- This crosspiece closes a U-shaped bracket over an actuator's swinging block and holds the top of the block's pivot pin. It comes off to let the block out.
- Datum: pin axis at the crosspiece's underside.
- Bracket walls: each 8 mm thick and 30 long, outer faces 80 mm apart. Four 4 mm dowels stand 7.5 mm out of them at (±9, ±36). Threads for two M4 countersunk screws are at (0, ±35.25).
- Pin: 14.97 mm, ending 7.5 mm above the underside.
- Bush, pressed in from below: 18.05 mm outside, 4 mm long, with a flange under the crosspiece.
- Load: 1,000 N along the walls, both ways.
- Nothing may stand above 9 mm.
- Indoors; 300 a year.

A plain bar does this job: 30 × 80 × 8 mm, milled from 6061-T6 and anodised. It covers the wall tops exactly, and at 8 mm both the pin and the dowels end 0.5 mm below its top.

The load bends it edgewise, in its own plane, between the walls. Taken as resting on supports 72 mm apart, it sees 1,000 × 72/4 = 18,000 N mm. The weakest section is at the bush, where 6 mm remain on each side; the stress there is about 19 MPa, low for this alloy.

The bush seat is 18.00 mm, so the bush presses in by 0.05. It is 4.5 mm deep, and a 15.5 mm window lets the pin through above it.

The dowel holes are 4.07 mm, so that a technician lifts the strap off by hand. The dowels back up the screws under a peak load. Countersinks of 8.6 mm take the screw heads flush.

CAD program (FreeCAD, mm):

```python
"""Strap."""

import FreeCAD as App
import Part
from FreeCAD import Vector

LEAD_IN = 0.5  # chamfer at seats and spigots
EDGE = 0.3  # chamfer at small holes and thin rings
CLEAR = {4: 4.5, 5: 5.5, 8: 9}  # clearance holes for metric screws, ISO 273
BASE_PIVOT_D = 15
PIVOT_WINDOW = 0.5  # the hole beyond the bush is so much wider than the pivot
BUSH_WALL = 1.5
BUSH_SEAT_L = 4.5
BRACKET_W = 80
BRACKET_WALL = 8
STRAP_W, STRAP_T = 30, 8
STRAP_SCREWS = [(0, side * 35.25) for side in (-1, 1)]
STRAP_SINK_D = 8.6
STRAP_DOWELS = [(x, side * (BRACKET_W - BRACKET_WALL) / 2) for x in (-9, 9) for side in (-1, 1)]
STRAP_DOWEL_D = 4
STRAP_DOWEL_PLAY = 0.07


def half_section(points):
    """Half the section of a round piece, from (radius, z) corners."""
    corners = [Vector(r, 0, z) for r, z in points]
    return Part.Face(Part.makePolygon(corners + corners[:1]))


def through_hole(d, length, edge=EDGE):
    """The room of a hole from z = 0 to length, with a lead-in at each end."""
    r = d / 2
    section = half_section([(0, 0), (r + edge, 0), (r, edge), (r, length - edge), (r + edge, length), (0, length)])
    return section.revolve(Vector(0, 0, 0), Vector(0, 0, 1), 360)


def bush_seat(pivot, thickness):
    """The room of a pivot in a plate whose inner face is z = 0: the bush's seat, then the trunnion's window."""
    seat, window = pivot / 2 + BUSH_WALL, (pivot + PIVOT_WINDOW) / 2
    section = half_section([(0, 0), (seat + LEAD_IN, 0), (seat, LEAD_IN), (seat, BUSH_SEAT_L), (window, BUSH_SEAT_L),
                            (window, thickness - EDGE), (window + EDGE, thickness), (0, thickness)])
    return section.revolve(Vector(0, 0, 0), Vector(0, 0, 1), 360)


def countersunk_hole(d, sink_d, length):
    """The room of a countersunk screw from z = 0 to length, with a 90 degree sink at the top."""
    r, sink = d / 2, sink_d / 2
    section = half_section([(0, 0), (r, 0), (r, length - (sink - r)), (sink, length), (0, length)])
    return section.revolve(Vector(0, 0, 0), Vector(0, 0, 1), 360)


strap = Part.makeBox(STRAP_W, BRACKET_W, STRAP_T, Vector(-STRAP_W / 2, -BRACKET_W / 2, 0))
strap = strap.cut(bush_seat(BASE_PIVOT_D, STRAP_T))
for x, y in STRAP_DOWELS:
    strap = strap.cut(through_hole(STRAP_DOWEL_D + STRAP_DOWEL_PLAY, STRAP_T).translated(Vector(x, y, 0)))
for x, y in STRAP_SCREWS:
    strap = strap.cut(countersunk_hole(CLEAR[4], STRAP_SINK_D, STRAP_T).translated(Vector(x, y, 0)))

result = strap
Part.show(result)
```
